This is the fixed axle of a belt idler on a case conveyor, held at both ends in an aluminium fork. From the idler's inner end as datum, two 12 mm bore ball bearings sit at 0 to 8 and 43 to 51 mm with a spacer between them and a shim ring on the axle from -1 to 0 mm; the fork's inner cheek lies from -13 to -1 mm with a 10 mm hole, its outer cheek from 52 to 60 mm with a 16 mm hole, and an M6 screw comes in from the inner side, through the track that the fork lies against. The belt pulls with about 500 N, the axle must come out with the idler still in the fork, the area is wiped down, and 48 are made a year.

The diameters rise in one direction, 10, 12 and 16 mm, so the axle slides in through the outer cheek, the bearings and the inner cheek, and comes out the same way. A bearing's bore may be up to 0.008 mm under 12, and a seat of 12.00 mm could bind there, so the middle seat is 11.985 mm, held between 11.98 and 11.99 mm. That leaves 0.002 to 0.020 mm of play, which does no harm, as the inner rings stand still under a pull that keeps its direction. It is turned from 303 bar in one chucking, which keeps the three seats true to each other.

The M6 screw pulls the step at -1 mm against the inner cheek. The axle ends at -12.5 mm, half a millimetre inside the cheek, so the screw clamps the fork to the track before the axle can touch it. The 16 mm shoulder stands 0.05 mm off the outer bearing and does not squeeze it.

Each bearing carries 250 N. At the 10 mm end, bored for the thread, 250 N at 6 mm gives 1.5 N m on 85 mm³, about 18 MPa.

The model, in CadQuery:

```python
"""Idler axle."""

import cadquery as cq

LEAD_IN = 0.5  # chamfer on bores, spigots and shaft ends
BEARINGS = {6001: (12, 17.1, 28, 8), 6002: (15, 20.4, 32, 9), 6003: (17, 22.8, 35, 10)}  # bore, inner ring, outside, width
IDLER_W = 51
FORK_CHEEKS = (12, 8)
IDLER_SHIM = 1
AXLE_ENDS = (10, 16)
SEAT_PLAY = 0.015  # the seat is this much under 12, within 0.005, as a bearing's bore may be 0.008 under
IDLER_COLLAR = FORK_CHEEKS[0] + IDLER_SHIM


def make_idler_axle():
    """z = 0 on the idler's inner end. Its screw draws the shoulder against the fork's inner cheek."""
    start, end = 0.5 - IDLER_COLLAR, IDLER_W + IDLER_SHIM + FORK_CHEEKS[1]
    small, large = ((d - 0.03) / 2 for d in AXLE_ENDS)
    seat = (BEARINGS[6001][0] - SEAT_PLAY) / 2
    return (
        cq.Workplane("XZ")
        .polyline([
            (3, start),
            (small - LEAD_IN, start),
            (small, start + LEAD_IN),
            (small, -IDLER_SHIM),
            (seat, -IDLER_SHIM),
            (seat, IDLER_W + 0.05),
            (large, IDLER_W + 0.05),
            (large, end - LEAD_IN),
            (large - LEAD_IN, end),
            (0, end),
            (0, start + 18),
            (3, start + 18),
        ])
        .close()
        .revolve(360, (0, 0, 0), (0, 1, 0))
    )


result = make_idler_axle()
```
